The soil belt under a hopper runs over undriven rollers. This is the shell of such a roller; 240 are needed a year.

What it meets:
- A belt 296 mm wide that must stay in the middle without edge guides.
- A slider bed whose top is 30 mm above the roller's axis; the belt leaves it level.
- Two steel hubs, 55.28 mm in diameter and 15 mm long, one in each end, with a 1 mm chamfer on the inner edge. They must sit firmly and run true with the outside.
- Side plates 378 mm apart. Each hub's neck takes 14 mm beyond the shell.

Belt pull on the roller is at most 1,350 N, at about 35 rpm. Moist soil gets everywhere.

To centre the belt, the shell is crowned: 60 mm in diameter over the middle, which matches the bed's height, and tapering to 59 mm over the last 60 mm at each end. It is 298 mm long, 1 mm more than the belt on each side.

I start from drawn S235 tube with a 3 mm wall. Its bore isn't true enough for the hubs, so both ends are bored to 55.2 mm, 15 mm deep. This takes 0.6 mm off the wall, makes the seat true to the outside, and leaves the hub 0.08 mm of press fit. The step at the end of the seat is no stop, since the hub's chamfer is wider than the step: press each hub in with a sleeve over its neck, until it is flush with the shell's end. A 0.5 mm chamfer starts the hub straight.

The belt hardly loads the wall. A spread load of 1,350 N over 283 mm gives 48 N m; on a modulus of about 7,300 mm³ that is 7 MPa. The press fit loads it far more. At the seats about 2 mm of wall is left, and 0.08 mm on 55.2 mm stretches it by nearly 0.14%, or about 280 MPa. That is over the 235 MPa that S235 is sure to bear, so the seats may yield slightly as the hubs go in. They still grip with about 235 × 2 / 27.6 = 17 MPa, which is plenty for a hub that drives nothing. Zinc plating protects the shell from wet soil.

The model, in build123d:

```python
"""Roller tube."""

from functools import cache
from build123d import *

CROWN = 0.5
ROLLER_D = 60
ROLLER_WALL = 3
ROLLER_L = 298
ROLLER_HUB = 15
LAGGING = 3
ROLLER_CROWN = 60
ROLLER_SKIM = 0.6


def turned(profile, plane=Plane.XZ, mode=Mode.ADD):
    """Revolves (radius, height) points about the plane's second axis."""
    with BuildSketch(plane) as half:
        Polygon(*profile, align=None)
    revolve(half.sketch, Axis(plane.origin, plane.y_dir), mode=mode)


def crowned():
    """A roller's outside; the crown keeps the belt in the middle."""
    r, z = ROLLER_D / 2, ROLLER_L / 2
    return [(r - CROWN, -z), (r, ROLLER_CROWN - z), (r, z - ROLLER_CROWN), (r - CROWN, z)]


def roller_bore(drive):
    return ROLLER_D / 2 - ROLLER_WALL - (LAGGING if drive else 0)


@cache
def make_roller_tube(drive):
    """Both ends are bored for the hubs."""
    b, z = roller_bore(drive), ROLLER_L / 2
    seat = [(b + ROLLER_SKIM + 0.5, z), (b + ROLLER_SKIM, z - 0.5), (b + ROLLER_SKIM, z - ROLLER_HUB), (b, z - ROLLER_HUB)]
    with BuildPart() as part:
        turned([*([(b + ROLLER_WALL, -z), (b + ROLLER_WALL, z)] if drive else crowned()), *seat, *((r, -h) for r, h in seat[::-1])])
    return part.part


result = make_roller_tube(False)
```
